- Holds the two chain shoes on a crawler's right side, and keeps chain grease and a loose chain off the drive board.
- Datum: hull floor z 0; crawler's mid-plane x 0, right positive; board's middle y 0, ahead positive.
- Board: edge at x 28, y ±46, underside at z 8.
- Chain: inner face at x 34.7.
- Shoes: backs at x 33, two M4 threads each. Fixed shoe (y, z): (−27.1, 25.1) and (−40.2, 30.1). Adjustable shoe: y −1 and 13, z from 39.5 to 46.5.
- Floor threads: M4 at x 22.5, y 0 and 28.
- Load: the chain, pulling up to 780 N, turns by about 7 degrees over the fixed shoe and 16 under the adjustable one while it is new, and by about 18 and 39 once wear has brought the adjustable shoe down to z 39.5.
- Dry, greasy hull; 100 a year.

Only 6.7 mm lie between board and chain, so the wall has to be thin. A 2 mm sheet of 304, laser cut and bent once, does it without tooling.

The upright stands from x 31 to 33, which leaves 3 mm to the board and 1.7 to the chain. It is 52 mm high and 92 long, as long as the board it shields. The foot is only 42 mm long, enough for its two screws, and reaches 21 mm inward, under the board. Its holes lie 10.5 mm from the upright's outer face, close to the bend, so that the chain's push has little lever to bend the foot.

Beyond the foot the upright begins 5 mm above the floor, clear of the bend's 4 mm outer radius. The fixed shoe gets round 4.5 mm holes, the adjustable one upright slots with 7 mm of travel.

CAD program (CadQuery, mm):

```python
"""Right tensioner bracket."""

import math
import cadquery as cq

SIDES = (1, -1)
CLEAR = {2: 2.4, 3: 3.4, 4: 4.5, 5: 5.5, 8: 9}
WHEEL_R = 100
AXLE_Z = WHEEL_R
FLOOR_Z = 76
CHAIN_PITCH = 8
SPROCKET_TEETH = 15
ROLLER_D = 5
SPROCKET_R = CHAIN_PITCH / 2 / math.sin(math.pi / SPROCKET_TEETH)
CREST_Y, GUIDE_TILT, SHOE_Y = -40, 21, -113  # the upper strand runs level past the motors to the crest of a fixed shoe, and dips under an adjustable one
SHOE_R = 100
SHOE_PITCH = 14
SHOE_CROWN = 7
SHOE_SLOT, SHOE_SLOT_Z = 7, 119  # the shoe's travel takes up a new chain's 1 mm of slack, and 2.5 more
GUIDE_WAY = cq.Vector(0, math.cos(math.radians(GUIDE_TILT)), math.sin(math.radians(GUIDE_TILT)))  # the fixed shoe leans, so that its screws lie ahead of the motor
GUIDE_Y, GUIDE_Z = CREST_Y - (SHOE_R - SHOE_CROWN) * GUIDE_WAY.z, AXLE_Z + SPROCKET_R - ROLLER_D / 2 - SHOE_R + (SHOE_R - SHOE_CROWN) * GUIDE_WAY.y
BRACKET_X, BRACKET_T, BRACKET_W, BRACKET_H, BRACKET_FOOT, FOOT_SCREW_X, FOOT_Y, FOOT_PITCH = 33, 2, 42, 52, 21, 22.5, -121, 28
DRIVE_BOARD = (56, 92)
DRIVE_Y = -107
WING_Z = 2 * BRACKET_T + 1
GUIDE_SCREWS = [cq.Vector(0, GUIDE_Y, GUIDE_Z) + GUIDE_WAY * (t * SHOE_PITCH / 2) for t in SIDES]


def make_tensioner_bracket():
    """Carries the left chain's shoes, and walls that chain off from the drive board. The origin lies on the floor under the outer face of the upright."""
    bracket = (
        cq.Workplane("XZ")
        .workplane(offset=DRIVE_Y - FOOT_Y)
        .moveTo(0, BRACKET_H)
        .lineTo(-BRACKET_T, BRACKET_H)
        .lineTo(-BRACKET_T, 2 * BRACKET_T)
        .tangentArcPoint((-2 * BRACKET_T, BRACKET_T), relative=False)
        .lineTo(-BRACKET_FOOT, BRACKET_T)
        .lineTo(-BRACKET_FOOT, 0)
        .lineTo(-2 * BRACKET_T, 0)
        .tangentArcPoint((0, 2 * BRACKET_T), relative=False)
        .close()
        .extrude(BRACKET_W / 2, both=True)
    )
    wing = (
        cq.Workplane("XY")
        .box(BRACKET_T, DRIVE_BOARD[1], BRACKET_H - WING_Z, centered=(False, True, False))
        .translate((-BRACKET_T, 0, WING_Z))
    )
    return (
        bracket.union(wing)
        .copyWorkplane(cq.Workplane("XY"))
        .pushPoints([(FOOT_SCREW_X - BRACKET_X, FOOT_Y - DRIVE_Y + t * FOOT_PITCH / 2) for t in SIDES])
        .circle(CLEAR[4] / 2)
        .cutBlind(BRACKET_T)
        .copyWorkplane(cq.Workplane("YZ"))
        .pushPoints([(SHOE_Y - DRIVE_Y + t * SHOE_PITCH / 2, SHOE_SLOT_Z - FLOOR_Z) for t in SIDES])
        .slot2D(SHOE_SLOT + CLEAR[4], CLEAR[4], 90)
        .cutBlind(-BRACKET_T)
        .copyWorkplane(cq.Workplane("YZ"))
        .pushPoints([(screw.y - DRIVE_Y, screw.z - FLOOR_Z) for screw in GUIDE_SCREWS])
        .circle(CLEAR[4] / 2)
        .cutBlind(-BRACKET_T)
    )


result = make_tensioner_bracket().mirror("XZ")
```
